In a kinetic ornament, a two-armed rotor turns on a thin horizontal shaft between two bearings. Design the shaft.

1. The bearings are blind steel cups, 2.3 mm in bore and 4.5 deep. Their floors are 44.9 mm apart and their mouths 35.9.
2. The shaft needs 0.5 to 1 mm of end float, with at least 3 mm of it in each bearing at all times.
3. The rotor's arm is one straight steel wire, 2.0 mm thick, square to the shaft at its middle. With its balls it weighs 15 g. The arm's centreline must cross the axis of rotation to within 1 mm; further off, the rotor's weight hangs to one side and spoils its balance.
4. The arm may not be cut, drilled or bent.
5. The cups are put on the shaft's ends before they are welded into the frame that carries them. Frame, cups, shaft and arm are then painted together, and the shaft gets a drop of oil.
6. 50,000 a year.

Two straight wires that cross can only touch side by side, which would put the arm 2 mm off the axis. As the arm must stay whole and straight, the shaft gives way. It has a shallow V in the middle, exactly 2 mm deep, and the arm lies in it on the axis. Resistance welding presses the wires about 0.6 mm into each other, which stays inside the 1 mm allowed.

The V turns 40 degrees each way on a centreline radius of 2.5 mm and takes up only 8.4 mm. A straight leg of 17.8 mm is left on each side, so the parts in the bearings are untouched by the bends.

It is mild steel wire of 2.0 mm, which runs loosely in the 2.3 bore and bends and welds easily on standard machines. At 44.1 mm long it has 0.8 mm of float, and 3.7 mm stays in the far bearing when it is pushed to one side. It may thus be cut up to 0.2 mm short or 0.3 mm long. At 43.9 mm the float would be 1.0 mm, the very top of the range, and a shaft cut slightly short would miss it. Chamfers of 0.3 mm ease the ends into the cups.

CAD program (CadQuery, mm):

```python
"""Rotor shaft. The V wraps the arm, so that the arm crosses the axis."""

from math import cos, radians, sin
import cadquery as cq

wire = 2.4
loop_r = 25
wire_chamfer = 0.3
axle_x = loop_r - wire / 2
sleeve_l = 6
sleeve_depth = 4.5
rotor_wire = 2
end_float = 0.5  # between the floors of the bearing cups (sleeves) before welding; each then sinks 0.15 into the frame, which opens it to 0.8
shaft_l = 2 * (axle_x - sleeve_l + sleeve_depth) - end_float
vee_r, vee_angle = 2.5, 40
bend_x = vee_r * sin(radians(vee_angle))
bend_y = vee_r * (1 - cos(radians(vee_angle)))
vee_flank = (rotor_wire - 2 * bend_y) / sin(radians(vee_angle))
shaft_leg = shaft_l / 2 - 2 * bend_x - vee_flank * cos(radians(vee_angle))

path = (
    cq.Workplane("XY")
    .moveTo(-shaft_l / 2, 0)
    .hLine(shaft_leg)
    .tangentArcPoint((bend_x, -bend_y))
    .polarLine(vee_flank, -vee_angle)
    .tangentArcPoint((2 * bend_x, 0))
    .polarLine(vee_flank, vee_angle)
    .tangentArcPoint((bend_x, bend_y))
    .hLine(shaft_leg)
    .wire()
)

shaft = (
    cq.Workplane("YZ", origin=(-shaft_l / 2, 0, 0))
    .circle(rotor_wire / 2)
    .sweep(path)
    .faces("<X or >X")
    .edges()
    .chamfer(wire_chamfer)
)

result = shaft
```
